A toy robot's head turns 50° each way on a hollow post, and children pick the toy up by it. This ring guides the head in the body and carries the toy when it is lifted, 9 N. The datum is the top of the body's neck opening, which is 30.3 mm wide with a rim 1.6 mm thick, in two halves that close round the ring. The datum is taken where the halves meet; from there the rim falls at 1°, the draft of the halves, toward the front and the back. The head's flat underside is 0.3 mm above the datum. The post ends there in a 20 mm spigot, above a step 1.3 mm below the datum; the post is 21.7 mm wide under the step. A coil spring, 26 mm outside, surrounds the post and pushes up with 4 N at the step's level. There is no lubrication, and 60,000 are made a year.

The lifting load has to go from the body's rim to the post without touching the spring. So the ring is clamped: its web is 1.6 mm thick, exactly the space between the post's step and the head, and its 20.16 mm bore fits the spigot.

Below the rim it spreads into a flange 36 mm across and 1.6 mm thick. The flange runs 0.55 mm under the rim where the halves meet, and 0.25 mm under it at the front and the back, so it does not rub in normal use and catches as soon as the toy is lifted. It overlaps the opening by almost 3 mm all round.

The journal is 30 mm across, 0.15 mm clear of the opening on every side. I mould the ring in acetal, which slides dry on the painted body.

The underside is hollowed to about 27 mm. This keeps the wall even and makes a centred seat for the 26 mm spring.

The model, in CadQuery:

```python
"""Neck collar. Clamped between the post's step and the head. It runs in the torso's collar, and is the clutch spring's upper seat.
z is measured from the ground under the robot; the datum, the top of the body's neck opening, is at z = 207."""

import cadquery as cq

WALL = 1.6
HEAD_BASE_Z = 207.3
POST_TOP_D = 20
POST_STEP_Z = HEAD_BASE_Z - WALL
JOURNAL_D, NECK_FLANGE_D, NECK_FLANGE_Z = 30, 36, (203.2, 204.8)  # the flange catches under the torso's collar when the toy is lifted by its head


(z0, z1), r, flange, hole = NECK_FLANGE_Z, JOURNAL_D / 2, NECK_FLANGE_D / 2, POST_TOP_D / 2 + 0.08
collar = (
    cq.Workplane("XZ")
    .polyline([(r - WALL + 0.1, z0), (flange, z0), (flange - 0.05, z1), (r, z1), (r, HEAD_BASE_Z), (hole, HEAD_BASE_Z), (hole, POST_STEP_Z), (r - WALL, POST_STEP_Z)])
    .close()
    .revolve(360, (0, 0), (0, 1))
    .edges(cq.selectors.RadiusNthSelector(-2))  # the flange's upper rim
    .fillet(0.5)
)

result = collar
```
